Shop staff with greasy hands set a doner knife's slice from 0.5 to 5 mm with this pin. Half a turn must shift the knife's sliding sleeve by 4.5 mm and click into seven settings. Depths are measured from the top of the head's 1.5 mm roof, which has a 14.5 mm hole. Below it the pin turns in a 22 mm bore; the sleeve's top lies 10 mm down and has a cross slot 12 mm wide and 6 mm deep. A sprung 3 mm ball presses on the pin with 8 to 14 N from the side at 5.75 mm, and a 2 mm pointer pin, its axis 0.5 mm down in a half-round opening of the roof, shows the setting. The setting must hold against 150 N of knife thrust, and a stalled drive can bring 420 N. Two hundred a year are needed.

An eccentric gives the shift in one piece. An 11.94 mm stud, 2.25 mm off the axis, runs in the sleeve's slot, and half a turn moves it 4.5 mm. At both end settings the thrust passes through the pin's axis and can't turn it. In the middle its lever is only 2.25 mm, and friction and the ball hold it. Holding 150 N there is still to be tested.

The pin is turned from bright stainless 304 bar, and the stud and the handle's flats are milled. A 21.96 mm journal fills the bore. Its shoulder lies 0.1 mm under the roof, so the roof keeps the pin in. The 14 mm handle stands 48 mm above the roof, enough for thumb and fingers. Greasy hands would slip on a smooth round one, though: a pinch of 50 N at a friction of 0.1 gives 0.07 Nm, and the ball alone takes 0.10 to 0.17 Nm to leave a notch. So the handle has two flats 8 mm apart, from 5 mm above the roof to its top. With thumb and finger pressing on them 3 mm to either side of the axis, the same pinch gives 0.30 Nm without any friction. The flats lie along the pointer.

The ball runs in a shallow groove, 3.2 mm wide, with seven drilled notches 30° apart. A blind radial hole takes the pointer as a press fit. The settings lie closer together in thickness near both ends, as a sine gives.

The model, in FreeCAD:

```python
"""Thickness pin."""

import math

import FreeCAD as App
import Part
from FreeCAD import Vector

X = Vector(1, 0, 0)
Z = Vector(0, 0, 1)
SHEET = 1.5
TIGHT = 0.03
HEAD_Z = (-48, 38)
QUILL_D = 56
SLICE = (0.5, 5)
PIN_D = 14
PIN_H = 48
GRIP_W = 8  # across the handle's flats
GRIP_Z = 5  # the flats' lower end, above the roof
JOURNAL_D = 22
STUD_D = 12
THROW = (SLICE[1] - SLICE[0]) / 2
DETENT_Z = 32.25
NOTCHES = 7
NOTCH_D = 2.2
GROOVE_R = JOURNAL_D / 2 - 0.4
TRACK_W = 3.2
SETTINGS = [180 * k / (NOTCHES - 1) - 90 for k in range(NOTCHES)]  # from the thinnest slice to the thickest
POINTER_D = 2
POINTER_L = 8
POINTER_R = 10
POINTER_Z = -0.5


def turned(points):
    """A profile of (radius, z), revolved about z."""
    corners = [Vector(x, 0, z) for x, z in points]
    face = Part.Face(Part.makePolygon(corners + corners[:1]))
    return face.revolve(Vector(0, 0, 0), Z, 360)


r, low, groove = JOURNAL_D / 2 - 0.02, QUILL_D / 2 + 0.1 - HEAD_Z[1], DETENT_Z - HEAD_Z[1]
pin = turned([(0, low), (r, low), (r, groove - TRACK_W / 2), (GROOVE_R, groove - TRACK_W / 2), (GROOVE_R, groove + TRACK_W / 2), (r, groove + TRACK_W / 2),
              (r, -SHEET - 0.1), (PIN_D / 2, -SHEET - 0.1), (PIN_D / 2, PIN_H - 1.5), (PIN_D / 2 - 1.5, PIN_H), (0, PIN_H)])
stud = Part.makeCylinder((STUD_D - 0.06) / 2, 5, Vector(THROW, 0, low - 5))
pin = pin.fuse(stud).removeSplitter()

cuts = []
for y in (GRIP_W / 2, -GRIP_W / 2 - PIN_D):  # flats for greasy fingers, along the pointer
    cuts.append(Part.makeBox(PIN_D, PIN_D, PIN_H - GRIP_Z + 1, Vector(-PIN_D / 2, y, GRIP_Z)))
for turn in SETTINGS:  # the detent's notches
    a = math.radians(turn)
    way = Vector(-math.cos(a), -math.sin(a), 0)
    floor = way * (GROOVE_R - 1) + Vector(0, 0, groove)
    cuts.append(Part.makeCylinder(NOTCH_D / 2, 1.2, floor, way))  # runs out into the open groove
depth = POINTER_L + 2
cuts.append(Part.makeCylinder((POINTER_D - TIGHT / 2) / 2, depth, Vector(POINTER_R - depth, 0, POINTER_Z), X))
pin = pin.cut(cuts)

result = pin
Part.show(result)
```
